Six push-buttons on a robot's base each free one brake. Please design the single piece that keeps water out of them and passes on the thumb's push.

It lies on a flat steel lid. The switch plungers come up through six 5.5 mm holes on a 40 mm circle, the first at 30°, and end about 3 mm above the lid. On top sits a round guard, 62 mm across and 18 mm high, with a 16 mm well over each plunger. Two M3 screws, on a 53 mm circle at 0° and 180°, pull guard and lid together until 0.8 mm is left between them. A thumb lying across two wells must press neither button. Oil and hose water reach it. We build 1,500 a year.

Sealing and moving in one piece calls for rubber. I press it in NBR, which stands oil, in a two-part mould; every feature rises from one side, so it needs no slides.

A 62 mm disc, 1 mm thick, matches the guard. Clamped to 0.8 mm it is its own gasket, squeezed by a fifth.

Over each plunger stands a dome 15 mm across, half a millimetre clear of its well. Its wall and roof are 1 mm, thin enough to give under a thumb. The hollow is 3.4 mm deep, so the roof rests just above the plunger and doesn't press it by itself.

A solid 9 mm post on each dome carries the push up the well. It ends 16 mm above the lid, about 3 mm below the guard's face, where a thumb across two wells can't reach it. Two 3.4 mm holes pass the screws.

The part in build123d (millimetres):

```python
"""Button boot."""

import math
from typing import NamedTuple
from build123d import *

WAYS = {"+X": (1, 0, 0), "-X": (-1, 0, 0), "+Y": (0, 1, 0), "-Y": (0, -1, 0), "+Z": (0, 0, 1), "-Z": (0, 0, -1)}
PITCH = {3: 0.5, 4: 0.7, 5: 0.8, 6: 1, 8: 1.25, 10: 1.5, 12: 1.75, 14: 1.5, 16: 2, 25: 1.5, 32: 1.5}


def polar(radius, angle, centre=(0, 0)):
    return centre[0] + radius * math.cos(math.radians(angle)), centre[1] + radius * math.sin(math.radians(angle))


def bolt_circle(d, count, start=0, centre=(0, 0)):
    return [polar(d / 2, start + 360 * k / count, centre) for k in range(count)]


def grid(width, height, centre=(0, 0)):
    return [(centre[0] + u * width / 2, centre[1] + v * height / 2) for u, v in ((1, 1), (-1, 1), (-1, -1), (1, -1))]


def point(face, at, spot=(0, 0)):
    """A point at a height along the face's axis; spot gives the other two coordinates, in the order x, y, z."""
    k = "XYZ".index(face[-1])
    return Vector(*spot[:k], at, *spot[k:])


def seat(face, at, spot=(0, 0)):
    """The place of a piece whose z axis points the way of the face."""
    return Plane(point(face, at, spot), x_dir=(0, 1, 0) if face[1] == "X" else (1, 0, 0), z_dir=WAYS[face]).location


def rounded(corners, radius=0):
    """An outline is a belt round circles (u, v, r), anticlockwise, r negative in a hollow. This gives it from corners (u, v) or (u, v, r)."""
    circles = []
    for before, here, after in zip(corners[-1:] + corners[:-1], corners, corners[1:] + corners[:1]):
        r, corner = here[2] if len(here) > 2 else radius, Vector(here[:2])
        a, b = (Vector(before[:2]) - corner).normalized(), (Vector(after[:2]) - corner).normalized()
        centre = corner + (a + b) * (r / abs(a.cross(b).Z) if r else 0)
        circles.append((centre.X, centre.Y, math.copysign(r, b.cross(a).Z)))
    return circles


def oblong(width, height, radius, centre=(0, 0)):
    return rounded(grid(width, height, centre), radius)


def belt(circles):
    """For each circle of an outline: where the belt meets it, the middle of its arc, and where it leaves."""
    normals = [math.degrees(math.atan2(b[1] - a[1], b[0] - a[0]) - math.acos((a[2] - b[2]) / math.dist(a[:2], b[:2]))) for a, b in zip(circles, circles[1:] + circles[:1])]
    arcs = []
    for (u, v, r), start, end in zip(circles, normals[-1:] + normals[:-1], normals):
        sweep = (end - start) % 360 if r > 0 else -((start - end) % 360)
        arcs.append([polar(r, start + sweep * share, (u, v)) for share in (0, 0.5, 1)])
    return arcs


def steps(start, *lengths):
    """A turned contour (d, z) from its start and each step's diameter and end."""
    ends = [start, *(z for _, z in lengths)]
    return [(d, z) for (d, end), begin in zip(lengths, ends) for z in (begin, end)]


class Holes(NamedTuple):
    """Like holes in one face. kind: drill (through), blind, tap (blind), nut (tapped through), sunk (for a countersunk screw), ream, fit (a bored seat) or room (milled)."""
    face: str
    at: float
    spots: list
    d: float
    depth: float
    kind: str = "drill"
    fine: float = 0
    cone: float = 140

    @property
    def pitch(self):
        return self.fine or PITCH[self.d]

    @property
    def drill_d(self):
        return self.d - self.pitch if self.kind in ("tap", "nut") else self.d + {"ream": -0.2, "sunk": 0.5}.get(self.kind, 0)

    @property
    def drill_depth(self):
        return self.depth + (3 * self.pitch if self.kind == "tap" else self.kind == "ream")

    def places(self, lift=0):
        return [seat(self.face, self.at, spot) * Pos(0, 0, lift) for spot in self.spots]


class Pocket(NamedTuple):
    face: str
    at: float
    circles: list
    depth: float


class Groove(NamedTuple):
    """The groove in a spigot along z for an O-ring, which the bore squeezes by a fifth."""
    bore: float
    cord: float
    at: float

    @property
    def floor(self):
        return round(self.bore - 1.6 * self.cord, 1)

    @property
    def width(self):
        return 1.4 * self.cord

    @property
    def ring(self):
        return math.floor(self.floor), self.cord


class Neck(NamedTuple):
    """The relief behind a spline, into which the hob runs out."""
    bore: float
    floor: float
    width: float
    at: float


class Round(NamedTuple):
    """A turned piece: its outer and inner contours (d, z), z rising, and the chamfer on their square corners."""
    outer: list
    inner: list = []
    edge: float = 0.5

    def contour(self, inside=False):
        line, sign = (self.inner, -1) if inside else (self.outer, 1)
        if not line:
            return []
        padded, out = [(line[0][0] - sign * 9, line[0][1]), *line, (line[-1][0] - sign * 9, line[-1][1])], []
        for (d0, z0), (d, z), (d1, z1) in zip(padded, padded[1:], padded[2:]):
            if z0 == z and d1 == d and sign * (d - d0) > 3 * self.edge:
                out += [(d - 2 * sign * self.edge, z), (d, z + self.edge)]
            elif z1 == z and d0 == d and sign * (d - d1) > 3 * self.edge:
                out += [(d, z - self.edge), (d - 2 * sign * self.edge, z)]
            else:
                out.append((d, z))
        return out


DRAFT = 1.5
GASKET = 1
BUTTONS, GUARD_SCREWS = bolt_circle(40, 6, 30), bolt_circle(53, 2)
GUARD_WELLS = Holes("+Z", 18, BUTTONS, 16, 18)
BUTTON_GUARD = Round([*steps(0, (62, GUARD_WELLS.at - 1.5)), (59, GUARD_WELLS.at)], edge=0.3)
BOOT_D, BOOT_HIGH, BOOT_KEY_D, BOOT_KEY_TOP = 15, 4.4, 9, 16


def outline(face, at, circles):
    """The sketch of an outline, at a height along the face's axis and looking its way."""
    if len(circles) == 1:
        return Face(Wire.make_circle(circles[0][2], Plane(seat(face, at, circles[0][:2]))))
    arcs, edges = [[point(face, at, p) for p in arc] for arc in belt(circles)], []
    for arc, following, circle in zip(arcs, arcs[1:] + arcs[:1], circles):
        edges += [Edge.make_three_point_arc(*arc)] if circle[2] else []
        edges.append(Edge.make_line(arc[2], following[0]))
    sketch = Face(Wire(edges))
    return sketch if sketch.normal_at().dot(Vector(WAYS[face])) > 0 else -sketch


def pad(face, start, end, circles, draft=DRAFT, edge=0):
    """A drafted boss, with a radius round its top."""
    with BuildPart() as boss:
        extrude(outline(face, start, circles), abs(end - start), taper=draft)
        if edge:
            fillet(boss.faces().sort_by(Axis((0, 0, 0), WAYS[face]))[-1].edges(), edge)
    return boss.part


def cut(*features):
    """Takes holes, pockets and grooves out of the piece that is being built."""
    for f in features:
        if isinstance(f, (Groove, Neck)):
            revolve(outline("+Y", 0, oblong(f.bore - f.floor, f.width, 0, (f.bore / 2, f.at))), Axis.Z, mode=Mode.SUBTRACT)
            continue
        if isinstance(f, Pocket):
            extrude(outline(f.face, f.at, f.circles), -f.depth, mode=Mode.SUBTRACT)
            continue
        r, lead = (f.drill_d / 2, 1.12 * f.d - f.drill_d / 2) if f.kind == "sunk" else (f.d / 2, 0.5 * (f.kind == "fit"))
        section = [(0, 0), (r + lead, 0), *[(r, -lead)] * bool(lead), (r, -f.depth)]
        if f.kind in ("tap", "ream"):
            section += [(f.drill_d / 2, -f.depth), (f.drill_d / 2, -f.drill_depth)]
        tip = f.drill_d / 2 * math.tan(math.radians(90 - f.cone / 2)) * (f.kind in ("tap", "ream", "blind"))
        hole = Solid.revolve(Face(Wire.make_polygon([(u, 0, z) for u, z in [*section, (0, -f.drill_depth - tip)]])), 360, Axis.Z)
        add([hole.moved(place) for place in f.places()], mode=Mode.SUBTRACT)


def boot_hollow():
    return Compound([pad("+Z", 0, BOOT_HIGH - GASKET, [(*spot, BOOT_D / 2 - GASKET)], 3, 0.5) for spot in BUTTONS])


def lift(z):
    return Pos(0, 0, z)


with BuildPart() as boot:
    add(pad("+Z", 0, GASKET, [(0, 0, BUTTON_GUARD.outer[0][0] / 2)], 3))
    add([pad("+Z", 0, BOOT_HIGH, [(*spot, BOOT_D / 2)], 3, 1.5) for spot in BUTTONS])
    add([pad("+Z", BOOT_HIGH, BOOT_KEY_TOP, [(*spot, BOOT_KEY_D / 2)], 1, 2) for spot in BUTTONS])
    add(boot_hollow(), mode=Mode.SUBTRACT)
    cut(Holes("+Z", GASKET, GUARD_SCREWS, 3.4, GASKET))

result = boot.part
```
